Both sides of each elbow have a round opening in a painted aluminium casting, through which the joint is assembled. I need a lid for it. It fits four places on a robot, so 200 a year.

From the casting's outer face inward there is a recess of 66.6 mm diameter, 1.5 mm deep. Below it comes a bore of 63 mm, with a lead-in of 30°, 0.4 mm deep. The casting's wall is 3.5 mm thick there, so only 1.6 mm of the bore is straight before it opens into the hollow inside. Nothing behind it comes within 9 mm of the casting's outer face. The lid has to keep out splashes and disinfectant and lie flush with the casting. It carries no load apart from a hand that wipes over it. Technicians take it off to reach the screws behind, so it should survive being refitted.

A seal that also holds the lid saves screws, which would need bosses in the casting. The lid is a 66 mm disc with a 1.5 mm rim, so it fills the recess and ends flush. A spigot of 62.8 mm reaches 3.5 mm below the rim, through the bore and 1.5 mm out of it.

Right under the rim a groove takes a 1 mm O-ring. It ends 3 mm below the casting's outer face, 0.5 mm before the bore does, so the ring stays on the bore. From the groove's floor to the bore there is 0.8 mm, so the ring is squeezed by a fifth. That seals the gap and grips the bore. The casting's lead-in closes the ring gently as the lid goes in. Flush, with a gap of 0.3 mm round it, the lid has no edge to lift it by. Technicians draw it off with a 50 mm suction cup on its smooth top; a blade in the gap would chip the paint.

I turn it from acetal bar. At 200 a year that needs no mould, it gives the groove a smooth floor, and the material stands daily wiping with alcohol or quaternary ammonium. Chlorine bleach and peracetic acid attack it, so they must be kept off the lid. The inside is hollowed to 58 mm, which leaves a top 2.5 mm thick.

The model, in CadQuery:

```python
"""Elbow cap."""

import cadquery as cq

ELBOW_CAP_D = 66
CAP_GROOVE = (-3, -1.5)  # for a 1 mm O-ring, squeezed by a fifth


def joint_cap(d, edge=0.4):
    """A flanged cap with an O-ring groove; edge is the lead-in chamfer."""
    r = d / 2
    cap = (
        cq.Workplane("XZ")
        .polyline([
            (0, 0),
            (r - edge, 0), (r, -edge),
            (r, -1.5 + edge), (r - edge, -1.5),
            (r - 1.6, -1.5),
            (r - 1.6, -5 + edge), (r - 1.6 - edge, -5),
            (r - 4 + edge, -5), (r - 4, -5 + edge),
            (r - 4, -2.5),
            (0, -2.5),
        ])
        .close()
        .revolve(360, (0, 0), (0, 1))
    )
    bottom, top = CAP_GROOVE
    groove = (
        cq.Workplane("XY")
        .workplane(offset=bottom)
        .circle(r - 1)
        .circle(r - 2.3)
        .extrude(top - bottom)
    )
    return cap.cut(groove)


result = joint_cap(ELBOW_CAP_D)
```
